A cable chain lies in a shallow trough along a robot track; the moving carriage lifts it out and lays it down again. This part is the trough's right-hand side: it keeps the chain in line and gives it something to lie on. Quantity is 120 a year.

Datums are the chain's centre line, the top of the sheet tray below, and the bed's near end. The chain is 172 wide and 42 high. Its side plates stand between 75 and 86 from the centre and must run 2 above the tray; the cross bars between them sit 4 higher. M6 button-head screws, 10.5 across and 3.3 high, hold tray and guide together 65 from the centre, at 35, 245, 685, 1,125, 1,565, 2,005, 2,445 and 2,885. The tray ends at 2,950, where a small tab is welded across. At the near end the chain passes through an end plate whose outer face is at -22.

One angle of 2 mm sheet does both jobs. Its foot points inward under the chain, so the side plates rest on it at exactly the 2 mm asked for. Its wall stands 60 high, 16 above the chain, and its inner face is 89 from the centre, 3 clear of the chain. The inside bend radius is 2, so the curve ends 1 short of the side plate. That 1 is the chain's free play on the flat: beyond it, the plate's lower edge climbs the curve, by up to 2 at the wall.

The foot is 35 wide and carries eight 7 mm holes. The screw heads end about 5 inboard of the side plates, and the cross bars pass 0.7 above them.

The angle is 2,970 long, from -20 to 2,950, and so guides the chain through the end plate as well. It is laser-cut from S235 and bent once. The edges are brushed, because cables and hands pass over them.

The model, in CadQuery:

```python
"""Right guide. x = 0 is the wall's outer face, 91 to the right of the chain's centre line;
y = 0 is mid-length, 1,465 from the bed's near end; z = 0 is the top of the tray."""

import cadquery as cq

STATION_FIRST, STATION_PITCH = 245, 880
STATIONS = [STATION_FIRST + STATION_PITCH * i for i in range(4)]
MIDWAYS = [y + STATION_PITCH / 2 for y in STATIONS[:-1]]
BEARER_YS = [35, *MIDWAYS]
SHEET_T = 2
BEND_R = 2  # inside radius
TRAY_L = 2945
TRAY_Y = 5
GUIDE_H = 60
GUIDE_FOOT = 35
GUIDE_SCREW = 26
TRAY_SCREW_YS = sorted(STATIONS + BEARER_YS)
GUIDE_Y = -20
GUIDE_L = TRAY_Y + TRAY_L - GUIDE_Y
GUIDE_MID = GUIDE_Y + GUIDE_L / 2

outer_r = BEND_R + SHEET_T

guide = (
    cq.Workplane("XZ")
    .moveTo(-GUIDE_FOOT, 0)
    .lineTo(-outer_r, 0)
    .tangentArcPoint((outer_r, outer_r))
    .lineTo(0, GUIDE_H)
    .lineTo(-SHEET_T, GUIDE_H)
    .lineTo(-SHEET_T, outer_r)
    .tangentArcPoint((-BEND_R, -BEND_R))
    .lineTo(-GUIDE_FOOT, SHEET_T)
    .close()
    .extrude(GUIDE_L / 2, both=True)
)

holes = (
    cq.Workplane("XY")
    .pushPoints([(-GUIDE_SCREW, y - GUIDE_MID) for y in TRAY_SCREW_YS])
    .circle(7 / 2)
    .extrude(SHEET_T)
)

result = guide.cut(holes)
```
